Design the piece that joins shaft, magnet ring and propeller in a small motor that runs flooded in sea water. Heights are from the motor's mounting face, along the shaft.

- Shaft: 3.00 mm, ground stainless steel. A retaining clip sits on it from 23.05 mm.
- Fixed bearing flange: polymer, 7.5 mm across, face at 16.95 mm. It takes the thrust toward the motor; end play 0.15 mm.
- Magnet ring: 21 mm bore, 22.6 mm outside, ending at 19 mm; it is bonded on.
- Propeller: seats at 20.5 mm. Three M2 screws on a 7.5 mm radius, 120° apart, reach 3 mm below that seat. Its hub leaves an 8 mm circle free round the axis.
- Torque 0.05 N·m, peak 0.075; thrust 10 N; 5,000 rpm.
- Sand and water must pass through the motor and drain.
- 40,000 a year.

Everything here must run true to one axis, so the bell is turned from 6061 bar, with thrust face, ring seat and shaft bore cut in one chucking. Anodising protects it from salt and gives the polymer flange a hard face to run on.

The bore is 2.99 mm, measured after anodising, a 0.01 mm press on the shaft. It grips over 5.3 mm, or 50 mm²; at a friction of 0.15, a contact pressure of only 10 MPa would hold 0.11 N·m, above the peak. In the 7.8 mm hub the press works out at about 120 MPa and holds 1.3 N·m. It stresses the metal round the bore to some 240 MPa, which the hub bears, as 6061-T6 yields at 276 MPa. A 0.03 mm press would be too heavy: at some 360 MPa the bore would stretch for good and its anodising crack. So the bore may err only on the wide side, where even a 0.002 mm press holds 0.27 N·m. The hub ends at 23 mm, just under the clip.

A 20.94 mm spigot leaves a bond line in the magnet ring, and a 7.8 mm pilot centres the propeller. The floor is 3 mm thick, the full reach of the screws.

Between the screws, three 4 mm holes give 38 mm² for water and sand. The 8 mm thrust face stands 0.4 mm above the floor, clear of grit that settles there.

The model, in build123d:

```python
"""Rotor bell."""

import math
from build123d import *

POD_SCREW_R = 7.5
POD_PILOT_D = 7.8
FLUSH_D, FLUSH_STEP, THRUST_LAND_D = 4, 0.4, 8
BASE_L = 16.2
ROTOR_D = 22.6
ROTOR_BORE = 21
ROTOR_Z = (4.5, 19)
BUSH_FLANGE = 0.75
END_PLAY = 0.15
BELL_Z, BELL_BORE = (BASE_L + BUSH_FLANGE + END_PLAY, 20.5, 23), 2.99  # back, seat of the propeller, end of its pilot; the bore as anodised


def polar(radius, degrees):
    return radius * math.cos(math.radians(degrees)), radius * math.sin(math.radians(degrees))


POD_SCREWS = [polar(POD_SCREW_R, 60 + 120 * k) for k in range(3)]
FLUSH_HOLES = [polar(POD_SCREW_R, 120 * k) for k in range(3)]


def turned(profile):
    """A body of revolution about z from (radius, z) corners."""
    with BuildPart() as body:
        with BuildSketch(Plane.XZ):
            Polygon(*profile, align=None)
        revolve(axis=Axis.Z)
    return body.part


def chamfered_bore(d, top, bottom):
    return [(d / 2 + 0.3, top), (d / 2, top - 0.3), (d / 2, bottom + 0.3), (d / 2 + 0.3, bottom)]


BELL_FIT = ROTOR_BORE - 0.06  # a bond line in the magnet ring
BELL_OUTLINE = [(POD_PILOT_D / 2 - 0.4, BELL_Z[2]), (POD_PILOT_D / 2, BELL_Z[2] - 0.4), (POD_PILOT_D / 2, BELL_Z[1]),
                (ROTOR_D / 2 - 0.4, BELL_Z[1]), (ROTOR_D / 2, BELL_Z[1] - 0.4), (ROTOR_D / 2, ROTOR_Z[1])]
BELL_FLOOR = BELL_Z[0] + FLUSH_STEP  # the thrust face stands clear of what settles on it
BELL_BACK = [(THRUST_LAND_D / 2, BELL_Z[0]), (THRUST_LAND_D / 2 + FLUSH_STEP, BELL_FLOOR), (BELL_FIT / 2 - 0.2, BELL_FLOOR), (BELL_FIT / 2, BELL_FLOOR + 0.2),
             (BELL_FIT / 2, ROTOR_Z[1])]

with BuildPart() as bell:
    add(turned([*BELL_BACK, *BELL_OUTLINE[::-1], *chamfered_bore(BELL_BORE, BELL_Z[2], BELL_Z[0])]))
    with Locations(*POD_SCREWS):
        Hole(1)  # M2
    with Locations(*FLUSH_HOLES):
        Hole(FLUSH_D / 2)

result = bell.part
```
